Design the stub axle for an unpowered 160 mm wheel on an indoor towing vehicle. Stations run outward from the wheel's middle plane. Two 25 × 52 × 15 mm ball bearings sit with a 16 mm spacer centred between them. Outside them come a 3 mm washer and an 18 mm high nut, M20 × 1.5. The frame plate is 15 mm thick with its outer face at −45 mm; its slot is 20.5 mm wide, and a 24 mm high lock nut of the same thread closes its inner side. The worst load is 2 kN upward at the middle plane together with 600 N sideways at the tread. We build 200 a year, and a dealer must be able to change the bearings.

The axle is cantilevered, so the critical place is where it enters the frame plate. There the thread undercut is 17.6 mm in diameter. The moment is 2,000 N × 49 mm + 600 N × 80 mm = 146 Nm, and 146,000 / 535 = 273 MPa. Mild steel S235 would yield; 42CrMo4, bought quenched and tempered, has more than twice that strength. In square corners a fatigue crack could still start, so this undercut and the outer thread's are turned with a 0.8 mm radius. At the plate's face it reaches a diameter of 19.2 mm, which clears the slot.

It is turned from bar, 134 mm long. A 32 mm collar from −45 to −23 bears on the plate on one side and on the inner bearing on the other, so one shoulder piece sets the wheel's place. The 25 mm seat is ground. It stops at 22.5 mm, half a millimetre short of the outer bearing's face, so that the washer clamps the bearing rings and not the shoulder. Both ends have M20 × 1.5 threads, with 3 mm to spare beyond the nuts. If the collar were round, nothing would hold the axle while a dealer undoes the outer nut. So it has two spanner flats, 27 mm across, from −43 to −30 mm, which leave both its end faces whole.

CAD program (CadQuery, mm):

```python
"""Rear axle."""

import cadquery as cq

LEAD_IN = 0.5
THICK = 15
CHEEK_Y = 135
REAR_TRACK = 390
REAR_BEARING, REAR_BEARING_GAP = (25, 52, 15), 16  # 6205
AXLE_THREAD = 20
AXLE_COLLAR_D = 32
AXLE_WASHER_T = 3
AXLE_NUT, AXLE_LOCK_NUT_H = (AXLE_THREAD, 30, 18), 24  # ISO 8673, and a lock nut with a nylon insert
AXLE_ROOT = CHEEK_Y + THICK - REAR_TRACK / 2  # the cheek's outer face, from the wheel's middle
AXLE_SEAT = REAR_BEARING_GAP / 2 + REAR_BEARING[2]
UNDERCUT_R = 0.8  # in square corners a fatigue crack could start
SPANNER_FLATS, SPANNER_FLATS_AT = 27, (AXLE_ROOT + 2, AXLE_ROOT + 15)  # on the collar; they hold the axle while the outer nut is undone


def half_section(outline):
    """The profile to revolve about z, from (diameter, z) corners; a third number chamfers that corner."""
    plain = [cq.Vector(p[0] / 2, p[1]) for p in outline]
    points = []
    for k, (p, corner) in enumerate(zip(outline, plain)):
        ends = (plain[k - 1], plain[(k + 1) % len(plain)])
        points += [corner + (end - corner).normalized() * p[2] for end in ends] if len(p) > 2 else [corner]
    return cq.Workplane("XZ").polyline(points).close()


AXLE_ENDS = (AXLE_ROOT - THICK - AXLE_LOCK_NUT_H - 3, AXLE_SEAT + AXLE_WASHER_T + AXLE_NUT[2] + 3)
AXLE_RELIEFS = [(AXLE_ROOT - 4, AXLE_ROOT), (AXLE_SEAT - 0.5, AXLE_SEAT + AXLE_WASHER_T - 0.5)]

d, relief, seat_d = AXLE_THREAD, AXLE_THREAD - 2.4, REAR_BEARING[0]
(a0, a1), (b0, b1) = AXLE_RELIEFS
part = (
    half_section([(0, AXLE_ENDS[0]), (d, AXLE_ENDS[0], 1.2), (d, a0), (relief, a0), (relief, a1), (AXLE_COLLAR_D, a1, LEAD_IN), (AXLE_COLLAR_D, -AXLE_SEAT, LEAD_IN),
                  (seat_d, -AXLE_SEAT), (seat_d, b0, LEAD_IN), (relief, b0), (relief, b1), (d, b1), (d, AXLE_ENDS[1], 1.2), (0, AXLE_ENDS[1])])
    .revolve(360, (0, 0), (0, 1))
    .edges("%CIRCLE")
    .filter(lambda e: a0 - 1 < e.Center().z < b1 + 1 and abs(e.radius() - relief / 2) < 1e-4)
    .fillet(UNDERCUT_R)
)
flats = (
    cq.Workplane("XY", origin=(0, 0, sum(SPANNER_FLATS_AT) / 2))
    .pushPoints([(side * (SPANNER_FLATS + AXLE_COLLAR_D) / 2, 0) for side in (1, -1)])
    .box(AXLE_COLLAR_D, AXLE_COLLAR_D, SPANNER_FLATS_AT[1] - SPANNER_FLATS_AT[0])
)

result = part.cut(flats)
```
